Two rubber feed rollers pull wood through a thicknesser, and one chain drives both. Each roller needs a sprocket on its end: 8,000 a year.

- Chain: 12.7 mm pitch, 7.75 mm rollers, 3.3 mm between the inner plates, plates 9.9 mm high.
- It comes from a 7-tooth sprocket at 147 rpm; the rollers should turn at 80 to 90 rpm.
- Roller end, measured from the chain's middle: Ø9.95 with a flat 3.5 mm from the axis, from a shoulder 9 mm inboard to the end face 1 mm outboard. The end face has an M5 thread.
- Torque up to 3.4 N m, when the roller slips on the wood.
- The sprocket must come off for a change of roller.

Twelve teeth give 147 × 7/12 = 86 rpm; eleven or thirteen would fall outside the range. The pitch circle is then 49 mm, and the chain pulls with 3.4 / 0.0245 = 139 N.

Eight thousand toothed parts with a shaped bore suit pressing and sintering: teeth, hub and flat come out of one tool with no cutting. Everything lies along one pressing direction.

The teeth are 3 mm wide, 0.3 less than the chain's gap. A 20 mm hub reaches 9 mm inboard to the roller's shoulder, well inside the chain's plates. Its length spreads the torque along the whole 10 mm flat, where the peak pressure is about 80 MPa.

Outboard the hub ends 1.5 mm from the chain's middle, half a millimetre past the shaft. A large washer, 15 mm across, under the M5 screw therefore clamps the sprocket and not the shaft's end; an ordinary M5 washer, 10 mm across, is no wider than the bore's round part, so it would catch only the 1.5 mm that stands in at the flat, and tip.

The model, in FreeCAD:

```python
"""Roller sprocket."""

import math
import FreeCAD as App
import Part
from FreeCAD import Vector

FEED_CHAIN = (12.7, 7.75, 3.3, 9.9, 36)
ROLLER_TEETH = 12
ROLLER_FLAT = 3.5


def polar(r, angle, centre=Vector(0, 0, 0)):
    return centre + Vector(r * math.cos(math.radians(angle)), r * math.sin(math.radians(angle)), 0)


def d_bore(d, height):
    half = math.sqrt((d / 2) ** 2 - height**2)
    left, right = Vector(-half, height, 0), Vector(half, height, 0)
    flat = Part.LineSegment(left, right).toShape()
    arc = Part.Arc(right, Vector(0, -d / 2, 0), left).toShape()
    return Part.Face(Part.Wire([flat, arc]))


def pitch_radius(chain, teeth):
    return chain[0] / 2 / math.sin(math.pi / teeth)


def sprocket_teeth(chain, teeth):
    """A roller's seat lies along +x."""
    pitch, seat, r = chain[0], chain[1] / 2 + 0.04, pitch_radius(chain, teeth)
    flank, step = pitch - seat, 360 / teeth
    rise = math.degrees(math.acos(0.6 * pitch / flank))
    edges = []
    for k in range(teeth):
        a, b, way = polar(r, k * step), polar(r, (k + 1) * step), (k + 0.5) * step + 90
        p1 = polar(seat, way, a)
        p2 = polar(flank, way + 180 + rise, b)
        p3 = polar(flank, way - rise, a)
        p4 = polar(flank, way, a)
        p5 = polar(seat, way + step, b)
        edges += [
            Part.Arc(p1, polar(flank, way + 180 + rise / 2, b), p2).toShape(),
            Part.LineSegment(p2, p3).toShape(),
            Part.Arc(p3, polar(flank, way - rise / 2, a), p4).toShape(),
            Part.Arc(p4, polar(r - seat, (k + 1) * step), p5).toShape(),
        ]
    return Part.Face(Part.Wire(edges))


chain = FEED_CHAIN
teeth = ROLLER_TEETH
hub = 20
below = 9
above = 1.5
bore = d_bore(10, ROLLER_FLAT + 0.03)

half = chain[2] / 2 - 0.15
sprocket = sprocket_teeth(chain, teeth).translated(Vector(0, 0, -half)).extrude(Vector(0, 0, 2 * half))
sprocket = sprocket.fuse(Part.makeCylinder(hub / 2, below + above, Vector(0, 0, -below)))
sprocket = sprocket.cut(bore.translated(Vector(0, 0, -20)).extrude(Vector(0, 0, 40)))

result = sprocket.removeSplitter()
Part.show(result)
```
